Each clamp has two of these rocking pads, one on either jaw, so 100,000 are needed a year. A pad lies flat on the work and passes 2 kN to a 4.4 mm cross rivet, the datum, in a jaw tip that is 7.8 or 8.2 mm thick. The jaw's nose ends 11.15 mm from the rivet axis toward the work, and the pad must pass close beneath it, so that the nose can back it under an overload. The jaw stops the pad at 30° one way and 8° the other. The clamp is stored in a tray 30 mm deep. Work may be painted sheet or rough steel, in damp shops with grinding dust.

A broad sole and two ears for the rivet can come from one strip of sheet. The sides of the sole are folded back over it and then turned up as ears. That keeps the ears 9 mm apart while the sole is 25 mm wide, which fits the tray. A plain U-bend with the same ears would be only 13 mm wide.

The sheet is 2 mm DC01, soft enough for a fold of 1 mm inside radius, made in a progressive die. Case hardening afterwards gives it a wearing skin, and nickel keeps off rust.

The sole is 26.5 mm long, and its flat of roughly 480 mm² spreads 2 kN to about 4 MPa. The rivet hole sits 13.3 mm above the work face. This puts the sole's inner face 0.15 mm under the jaw's nose, and keeps the hole two thicknesses from the bend. The folded part is only 18.4 mm long, with steps in the sole to relieve the ends of the folds.

The part in FreeCAD (millimetres):

```python
"""Pad. The sole lies on y = 0; its sides fold back over it and turn up as ears."""

import math

import FreeCAD as App
import Part
from FreeCAD import Vector

SHEET = 2
FIXED_T = 8.2  # the thicker of the two jaw tips
PAD_L, FOLD_L, PAD_H, EAR_H, FOLD_R = 26.5, 18.4, 13.3, 19.4, 1  # sole, folded sides, heights of rivet and ear
EAR_GAP = FIXED_T + 0.8
SOLE_W = EAR_GAP + 2 * (2 * SHEET + FOLD_R)  # the flat between the folds
TOE = [(FOLD_L / 2, SOLE_W / 2, 0), (FOLD_L / 2, SOLE_W / 2 - 1.5, 1), (PAD_L / 2, SOLE_W / 2 - 1.5, 2)]  # a corner of the sole, clear of the fold
BORE = 4.5  # for the pad rivet


def both_sides(half):
    return [*half, *[(x, -z, r) for x, z, r in half[::-1]]]


def at(z, y):
    return Vector(-FOLD_L / 2, y, z)


outer = FOLD_R + SHEET
fold_z = SOLE_W / 2
bend_z, bend_y = fold_z - SHEET, 2 * outer + FOLD_R  # centre of the bend up into the ear
c45 = math.sqrt(0.5)

# One folded side with its ear, then the other
path = [  # one point for a line, two for an arc
    [at(fold_z, 0)],
    [at(fold_z + outer, outer), at(fold_z, 2 * outer)],
    [at(bend_z, 2 * outer)],
    [at(bend_z - FOLD_R * c45, bend_y - FOLD_R * c45), at(bend_z - FOLD_R, bend_y)],
    [at(bend_z - FOLD_R, EAR_H + SHEET)],
    [at(bend_z - outer, EAR_H + SHEET)],
    [at(bend_z - outer, bend_y)],
    [at(bend_z - outer * c45, bend_y - outer * c45), at(bend_z, bend_y - outer)],
    [at(fold_z, bend_y - outer)],
    [at(fold_z + FOLD_R, outer), at(fold_z, SHEET)],
    [at(0, SHEET)],
    [at(0, 0)],
]
edges = []
start = at(0, 0)
for step in path:
    curve = Part.LineSegment(start, *step) if len(step) == 1 else Part.Arc(start, *step)
    edges.append(curve.toShape())
    start = step[-1]
side = Part.Face(Part.Wire(edges)).extrude(Vector(FOLD_L, 0, 0))
pad = side.fuse(side.mirror(Vector(0, 0, 0), Vector(0, 0, 1))).removeSplitter()

# Round the tops of the ears
r = FOLD_L / 2
left, right = Vector(-r, EAR_H - r, -SOLE_W), Vector(r, EAR_H - r, -SOLE_W)
arch = Part.Wire([
    Part.makePolygon([left, Vector(-r, 0, -SOLE_W), Vector(r, 0, -SOLE_W), right]),
    Part.Arc(right, Vector(0, EAR_H, -SOLE_W), left).toShape(),
])
pad = pad.common(Part.Face(arch).extrude(Vector(0, 0, 2 * SOLE_W)))

# The sole, with a toe at each end
corners = [(x, z) for x, z, r in both_sides(TOE)]
corners += [(-x, -z) for x, z in corners]
outline = Part.makePolygon([Vector(x, 0, z) for x, z in corners + corners[:1]])
sole = Part.Face(outline).extrude(Vector(0, SHEET, 0))
for x, z, r in TOE[1:]:
    upright = [
        e
        for e in sole.Edges
        if abs(abs(e.CenterOfMass.x) - x) < 0.01
        and abs(abs(e.CenterOfMass.z) - z) < 0.01
        and abs(e.CenterOfMass.y - SHEET / 2) < 0.01
    ]
    sole = sole.makeFillet(r, upright)
pad = pad.fuse(sole).removeSplitter()

# The rivet hole, right across the ears
pad = pad.cut(Part.makeCylinder(BORE / 2, 40, Vector(0, PAD_H, -20)))

result = pad.removeSplitter()
Part.show(result)
```
